Sixty times a year, a rectangular aluminium mast of 150 × 100 has to be fixed upright to a robot's deck. The datum is the mast's centre on the deck, x along the 150, y aft.

Under the deck stand four posts with M6 threads at x ±89, y ±35. Four cable plugs, up to 20 in diameter, rise through the deck in a row at y 24.5, 28 apart and centred on x 0, and must pass into the mast, whose walls are 4 thick. Someone may push the mast forward with 200 N, 385 above the deck. The place is outdoors.

The push gives 200 × 385 = 77 N m. Over 70 mm and two posts, each screw pulls with 550 N, 14 mm outside the mast's wall. Taking a strip 40 wide, a 6 mm plate sees 7,700 / 240 = 32 MPa. At 3 mm it would be 128 MPa, too much for 5052 softened by the weld.

So the part is a flat 6 mm plate of 5052-H32, which welds well to the mast, and only the laser is needed. It measures 204 × 116: 8 mm beyond the mast fore and aft for the weld, and 27 at the sides for the screws. The 6.6 holes leave 9 mm between screw head and mast for weld and key.

One window of 120 × 34, centred at y 24.5, passes all the plugs with 7 mm to spare and stays inside the mast's walls.

CAD program (OpenSCAD, mm):

```openscad
// Mast foot.

$fn = 96;

CLEAR_6 = 6.6;  // ISO 273 medium
MEDIUM = 3;  // sheet
POST_X = 89;
POST_Y = 35;
LID_RIB_OFF = 15;
SHELF_REACH = 24;
SHELF_WINDOW = [120, 34, 8];
MAST_FOOT = [204, 116, 6];
FOOT_R = 8;

// The shelf's middle, from the mast's axis
SHELF_Y = POST_Y + LID_RIB_OFF - MEDIUM / 2 - SHELF_REACH;

module rounded_rectangle(x, y, r) {
    offset(r = r)
        square([x - 2 * r, y - 2 * r], center = true);
}

module shelf_window() {
    translate([0, SHELF_Y])
        rounded_rectangle(SHELF_WINDOW[0], SHELF_WINDOW[1], SHELF_WINDOW[2]);
}

module post_holes() {
    for (x = [-POST_X, POST_X], y = [-POST_Y, POST_Y])
        translate([x, y])
            circle(d = CLEAR_6);
}

module mast_foot() {
    linear_extrude(height = MAST_FOOT[2])
        difference() {
            rounded_rectangle(MAST_FOOT[0], MAST_FOOT[1], FOOT_R);
            shelf_window();
            post_holes();
        }
}

mast_foot();
```
